Crews refill a drone's spray tank by hand many times a day, in wet gloves. This part closes the filler. Heights are from the neck's lip, diameters about its axis.

- The neck is moulded plastic with an 86 mm mouth. Its outside is 102.4 mm, with a right-hand ridge to 105.6 mm: lead 5 mm, 1.5 turns, 1.8 mm wide at its tip, flanks at 15°, lowest turn starting 14.6 mm below the lip. Its size scatters by some tenths.
- The neck meets the tank 22 mm below the lip.
- A sponge ring, 102.9 mm outside and 3 mm thick, seals on the lip when squeezed to 2 mm. It must stay in the cap.
- A breather valve with an M12 stem goes through the top. Its nut, 16 mm across flats, hangs inside and must clear the mouth.
- Hand torque is about 3 N m; spray chemicals, sun.
- 400 a year.

Polypropylene resists the chemicals and moulds well. Plain grades turn brittle in the sun and crack, so this cap's is UV-stabilised. At 400 a year an unscrewing mould core is hard to justify, so the cap is moulded with a plain drafted bore and its thread is cut on the lathe.

The cap is 112.6 mm across its rim and 22.6 mm high over a low bead, with a 2.5 mm top. Its skirt ends 4.5 mm above the tank. Twenty-four ribs give wet gloves a hold.

The thread's groove is 2 mm wide at its bottom and has 0.5 mm of radial room over the neck's ridge, as has the bore over the neck, for the neck's scatter. Above the thread a relief gives the cutting tool room to run out. Above that, a short 102.6 mm seat centres the sponge ring, which is 0.3 mm oversize. That is too little to keep it in the cap: it is 0.3% on a soft ring, and cut sponge varies by more. So the ring is stuck to the cap's inner top. Its designer is asked for an adhesive backing that holds on polypropylene, as many adhesives don't, and withstands the spray; the ring's 3 mm includes it. The top is wiped with alcohol first, to clear it of grease from the mould and the lathe.

The breather's 12.2 mm hole is 32 mm off centre. Its nut then reaches 41.2 mm from the axis, inside the mouth's 43 mm.

The part in CadQuery (millimetres):

```python
"""Filler cap, of UV-stabilised polypropylene. Its inner top, to which the sponge ring is stuck, lies on z = 0, so the neck's lip is at z = -2 when the cap is shut; RIDGE_Z alone is measured from the lip."""

import math
import cadquery as cq


def tan(degrees): return math.tan(math.radians(degrees))


CAP_D = 112
CAP_H = 22
CAP_WALL = 2.5
GRIPS = 24
NECK_THREAD = 106
GASKET_T = 2
CAP_BEAD = (7, 2, 0.6)  # from the rim, its width and its height
VENT_Y, VENT_D = -32, 12
LEAD = 5
RIDGE_H = 1.6
RIDGE_Z = -14.6
FLANK = 15
GROOVE_TIP = 2
THREAD_PLAY = 0.3
RELIEF_Z = (-8, -1.3)


def turned(profile):
    """Revolves (radius, z) corners about z."""
    return cq.Workplane("XZ").polyline(profile).close().revolve(360, (0, 0, 0), (0, 1, 0))


def half_turns(crest, crest_w, start, count):
    """Half turns of a right-hand trapezoidal ridge that points outward; the first starts on +y."""
    root, root_w = crest - RIDGE_H - THREAD_PLAY, crest_w + 2 * (RIDGE_H + THREAD_PLAY) * tan(FLANK)
    path = cq.Wire.makeHelix(LEAD, LEAD / 2, root)
    ridge = (
        cq.Workplane("XZ")
        .polyline([(root, -root_w / 2), (crest, -crest_w / 2), (crest, crest_w / 2), (root, root_w / 2)])
        .close()
        .sweep(path, isFrenet=True)
    )
    return [
        ridge.rotate((0, 0, 0), (0, 0, 1), 90 + 180 * k).translate((0, 0, start + k * LEAD / 2))
        for k in range(count)
    ]


CAP_RIM_Z, CAP_BAND_H = CAP_WALL - CAP_H, 2
GROOVE_Z = RIDGE_Z - GASKET_T - LEAD + 0.1  # where the cap's groove passes +y, just outside its mouth


def cap_bores(thread):
    """A cap's diameters at the gasket's seat, at its thread's crest, and in its groove and relief."""
    return thread - 2 * RIDGE_H - 0.2, thread - 2 * (RIDGE_H - THREAD_PLAY), thread + 2 * THREAD_PLAY


def cap_solid(d, grips):
    """A cap's outside, with grips round its skirt; its inner top will lie on z = 0."""
    band, r = CAP_RIM_Z + CAP_BAND_H, d / 2
    cap = turned(
        [(0, CAP_WALL), (r - 1, CAP_WALL), (r - 0.5, band), (r + 0.25, band), (r + 0.3, CAP_RIM_Z), (0, CAP_RIM_Z)]
    ).faces(">Z").edges().fillet(2)

    outer, inner = r - CAP_BEAD[0], r - CAP_BEAD[0] - CAP_BEAD[1]
    bead = turned(
        [(inner, CAP_WALL), (outer, CAP_WALL), (outer - CAP_BEAD[2], CAP_WALL + CAP_BEAD[2]), (inner + CAP_BEAD[2], CAP_WALL + CAP_BEAD[2])]
    )

    grip_h = CAP_H - 5
    grip = cq.Solid.makeCone(3.4 / 2, 3.4 / 2 - grip_h * tan(1.5), grip_h)
    ring = (
        cq.Workplane("XY", origin=(0, 0, band))
        .polarArray(r - 1.5, 180 / grips, 360, grips, rotate=False)
        .eachpoint(lambda loc: grip.moved(loc), True)
    )
    return cap.union(bead).union(ring)


def screw_cap(d, grips, thread, hole_y, hole_d):
    seat, bore, relief = cap_bores(thread)
    low, high = RELIEF_Z
    cavity = turned([
        (0, 0),
        (seat / 2, 0),
        (seat / 2 - high * tan(0.6), high),
        (relief / 2, high),
        (relief / 2, low),
        (bore / 2, low),
        (bore / 2, high - CAP_H),
        (0, high - CAP_H),
    ])
    vent = cq.Workplane("XY", origin=(0, hole_y, -1)).circle(hole_d / 2).extrude(CAP_WALL + 2)
    cap = cap_solid(d, grips).cut(cavity).cut(vent)
    for half in half_turns(relief / 2, GROOVE_TIP, GROOVE_Z, 7):
        cap = cap.cut(half)
    return cap


FILLER_CAP = (CAP_D, GRIPS, NECK_THREAD, VENT_Y, VENT_D + 0.2)

result = screw_cap(*FILLER_CAP)
```
